On a robot's 5 mm steel floor plate, this block carries one driven wheel's suspension: arms 40 mm apart straddle it and turn on two cross axes, 75 and 23 mm above the plate, in 12 mm flanged plain bushes with 1 mm flanges. In the same vertical line, 115 mm up, an 8 mm pin holds a damper's 14 mm wide eye, whose 32 mm spring seat starts 16 mm behind the pin and swings 13 degrees down, and a 6 mm stop pin crosses 18 mm behind that line and 53 mm up. A 20 mm tube joins the upper arms 23 mm in front of that line and 80 mm up, and swings with them 13 degrees either way about the upper axis. Either end of the upper axis can take 1,700 N, the damper pushes with 262 N, the wheel adds 42 N·m about the direction of travel, and its toe must hold within 0.3 degrees; there is 135 mm of height, and 2,000 are needed a year.

All the axes must be parallel and accurately spaced, so I mill them in one block of 6061-T6. It is 37.6 mm wide: 40 mm less two bush flanges and 0.4 mm of play.

The base is 46 mm long for four M6 screws from below. The 42 N·m lifts one pair, about 30 mm from the far edge, with 1,400 N, or 700 N a screw. Two 4 mm dowels, 26 mm apart, set the toe; in holes with 0.1 mm of play they allow 0.2 degrees.

Above the base the block narrows to a 20 mm neck, which clears the swinging spring seat and leaves 4 mm of wall in front of the bushes. The arms' tube swings to within 1.3 mm of the front face, so there is no room for a thicker wall. The top is slotted 14.4 mm wide to a fork, so the damper's pin is held on both sides of the eye. The stop pin is pressed into an undersize hole.

CAD program (CadQuery, mm):

```python
"""Pivot block.

Heights are above the ground: the plate's top, on which the block stands, is z = 41.
The front is -y, and both cross axes and the damper's pin lie at y = -100.
"""

import cadquery as cq

BOTTOM_Z = 41
SIDES = {"left": 1, "right": -1}


def paired(*points):
    """The points and their mirror images about the block's middle, x = 0."""
    return [(s * x, *rest) for s in SIDES.values() for x, *rest in points]


DRIVE_PIVOT = (-100, 116)
LINK_PIVOT = (-100, 64)
DRIVE_STOP = (-82, 94)
ANCHOR = (-100, 156)
ARM_GAP = 40
EYE_D = 8
BUSH_OD = 12
BUSH_FLANGE = 1
BLOCK_W, BLOCK_THREAD = ARM_GAP - 2 * BUSH_FLANGE - 0.4, 13
FORK_R = 10
FORK_SLOT = 14.4
PIVOT_BLOCK = [(ANCHOR[0] - FORK_R, BOTTOM_Z), (-64, BOTTOM_Z), (-64, 84, 10), (ANCHOR[0] + FORK_R, 126, 20),
               *[(ANCHOR[0] + s * FORK_R, ANCHOR[1] + FORK_R, 8) for s in (1, -1)]]
PIVOT_SCREWS, PIVOT_DOWELS = paired((11, -89), (11, -71)), paired((13, -80))
DOWEL = (4, 12)
DOWEL_HOLE = 9
STOP_PIN = (6, 50)
STOP_PRESS = 0.03

# The block with its cross holes, chamfered at both ends
block = (
    cq.Workplane("YZ")
    .polyline([c[:2] for c in PIVOT_BLOCK]).close()
    .pushPoints([DRIVE_PIVOT, LINK_PIVOT]).circle(BUSH_OD / 2)  # H7
    .pushPoints([DRIVE_STOP]).circle((STOP_PIN[0] - STOP_PRESS) / 2)
    .pushPoints([ANCHOR]).circle(EYE_D / 2)
    .extrude(BLOCK_W / 2, both=True)
    .faces("|X").edges("%CIRCLE").chamfer(0.5)
)

# Rounded corners of the outline
for y, z, r in [c for c in PIVOT_BLOCK if len(c) > 2]:
    block = block.edges(cq.selectors.NearestToPointSelector((0, y, z))).fillet(r)

# M6 holes and dowel holes, upward from the bottom
bottom = cq.Workplane("XY", origin=(0, 0, BOTTOM_Z))
block = (
    block
    .cut(bottom.pushPoints(PIVOT_SCREWS).circle(3).extrude(BLOCK_THREAD))
    .cut(bottom.pushPoints(PIVOT_SCREWS).circle(2.5).extrude(BLOCK_THREAD + 3))
    .cut(bottom.pushPoints(PIVOT_DOWELS).circle((DOWEL[0] - STOP_PRESS) / 2).extrude(DOWEL_HOLE))
)

# The fork's slot
slot = cq.Workplane("XY", origin=(0, *ANCHOR)).box(FORK_SLOT, 3 * FORK_R, 2 * FORK_R)

result = block.cut(slot)
```
